Behind the 3 mm front panel of a bench instrument, this part anchors the front end of a bridge that carries a microscope. The bridge's tab lies on the panel's face and sends through it two M2 screws, 17 mm apart, which reach 6 mm beyond the panel's back; midway between them a loose 5 mm dowel, 14 mm long, has to be held square so that it passes through the panel and 5 mm into the tab. The screws' line is 7.5 mm below the panel's top edge and 15.75 mm above a window, with 10 mm of depth free behind the panel; microscope and mount weigh about 19 N and hang at most 180 mm ahead of the joint, with the bridge's other support 229 mm behind it, so the joint bears at most 19 x 409 / 229 = 34 N. Yearly need: 100, for indoor use.

Two small screws would have to carry the microscope in shear, so the plate shares out the work: the dowel takes the weight and the screws only clamp. In the dowel's 19.6 mm² the load of 34 N is 1.7 MPa.

I mill the plate from 6061 flat bar, with the two threads and the dowel's hole in one row. The hole is reamed to 4.98 mm, a press fit that keeps the dowel in place while the bridge is fitted.

Thickness decides both joints. At 6 mm the M2 threads engage over three diameters and the screws end flush with the back, while the dowel is gripped over more than its own diameter and stays square. The plate is 12 mm wide, which leaves 1.5 mm to the panel's top edge, and 50 mm long. Its corners are rounded by 2 mm.

The model, in CadQuery:

```python
"""Nut plate. Takes the bridge's screws and dowel."""

import cadquery as cq

PRESS = 0.02
TAB_SCREW_HALF = 8.5
NUT_PLATE_SIZE, TAB_DOWEL = (50, 12, 6), (5, 14)

length, width, thickness = NUT_PLATE_SIZE
plate = (
    cq.Workplane("XY")
    .box(length, width, thickness, centered=(True, True, False))
    .edges("|Z")
    .fillet(2)
    .translate((0, 0, -thickness))
)
screw_holes = (
    cq.Workplane("XY")
    .pushPoints([(-TAB_SCREW_HALF, 0), (TAB_SCREW_HALF, 0)])
    .circle(2 / 2)
    .extrude(-thickness)
)
dowel_hole = cq.Workplane("XY").circle((TAB_DOWEL[0] - PRESS) / 2).extrude(-thickness)

result = plate.cut(screw_holes).cut(dowel_hole)
```
